A 350 kg counterweight hangs on a chain inside a steel upright and must not swing or rattle as it travels. Guide pieces on its ends run along fixed bars.

- Guide bar: painted steel, 20 mm wide, standing 12 mm proud of the upright's wall.
- The piece lies flat on the weight's end and is held by two M8 screws with 24 mm washers, 52 mm apart. Their line runs parallel to the wall, and its middle faces the bar.
- From the screw line to the bar's face: 33 mm. To the wall behind: 45 mm.
- On the weight's upper end the chain's lug stands 15 mm from the screw line, on the side away from the bar.
- Weld errors of about 3 mm either way must be taken up at assembly.
- Motion: up to 2.27 m at 0.5 m/s, 400,000 double strokes a year, dry and dusty, without grease.
- The weight hangs plumb, so side forces are small.
- It must be exchangeable through a window with a hex key.
- 240 a year.

Running dry on painted steel with small forces suits acetal. A flat piece is enough, so it is laser cut from 12 mm sheet, with no mould to pay for at 240 a year.

A groove in the front edge straddles the bar. It is 22 wide for the 20 mm bar, so there is 1 mm of play to each side. Its floor lies 31 from the screw line, 2 short of the bar's face. The two horns reach to 41, which overlaps the bar by 8 and leaves 4 to the wall.

The screw holes are slots, 9 wide and 15 long, running toward the bar. An M8 screw can shift 3.5 mm either way in them. On the upper end the chain's lug, 3 behind the body, stops the shoe after 3 mm on that side. That still just covers the weld error, if the lug's ends are bevelled and their welds ground flush. These welds can't be left out, as they help to carry the 350 kg. The body is 84 wide and goes 12 behind the screw line, so 11.5 mm of material stays beside each slot and 4.5 behind it. Taking out two screws frees the shoe.

The part in FreeCAD (millimetres):

```python
"""Weight shoe."""

import FreeCAD as App
import Part
from FreeCAD import Vector

UP = Vector(0, 0, 1)


def grid(xs, ys):
    return [(x, y) for x in xs for y in ys]


def pair(apart, middle=0):
    return (middle - apart / 2, middle + apart / 2)


def rect(x0, x1, y0, y1):
    return [(x0, y0), (x1, y0), (x1, y1), (x0, y1)]


def centred(wide, high, x=0, y=0):
    return rect(*pair(wide, x), *pair(high, y))


def notch(x, edge, end, wide):
    """An open slot in an edge that runs toward +x."""
    return [(x - wide / 2, edge), (x - wide / 2, end), (x + wide / 2, end), (x + wide / 2, edge)]


CLEAR = {4: 4.5, 5: 5.5, 6: 6.6, 8: 9, 10: 11, 12: 13.5, 16: 17.5, 20: 22}  # ISO 273 clearance holes


class MAST:
    middle = 1030
    outer = 1130


class WEIGHT:
    slab = 50
    core = 60
    guide = (20, 12)


class SHOE:  # on the ends of the weight, set in slots and changed through the upright's windows
    wide = 84
    thick = 12
    heel = 12
    play = 2
    lap = 8
    slot = 15
    screws = grid(pair(52), [0])


SHOE_Y = (WEIGHT.core + WEIGHT.slab) / 2


def prism(thick, outline):
    points = [Vector(x, y, 0) for x, y in outline]
    return Part.Face(Part.makePolygon(points + points[:1])).extrude(UP * thick)


def plate(thick, outline, windows=()):
    """A flat piece on z = 0. windows are outlines."""
    piece = prism(thick, outline)
    for window in windows:
        piece = piece.cut(prism(thick, window))
    return piece


guide, half = MAST.outer - MAST.middle - WEIGHT.guide[1] - SHOE_Y, SHOE.wide / 2
toe = guide + SHOE.lap
outline = [(half, -SHOE.heel), (-half, -SHOE.heel), (-half, toe), *notch(0, toe, guide - SHOE.play, WEIGHT.guide[0] + SHOE.play), (half, toe)]

result = plate(SHOE.thick, outline, windows=[centred(CLEAR[8], SHOE.slot, *screw) for screw in SHOE.screws])
Part.show(result)
```
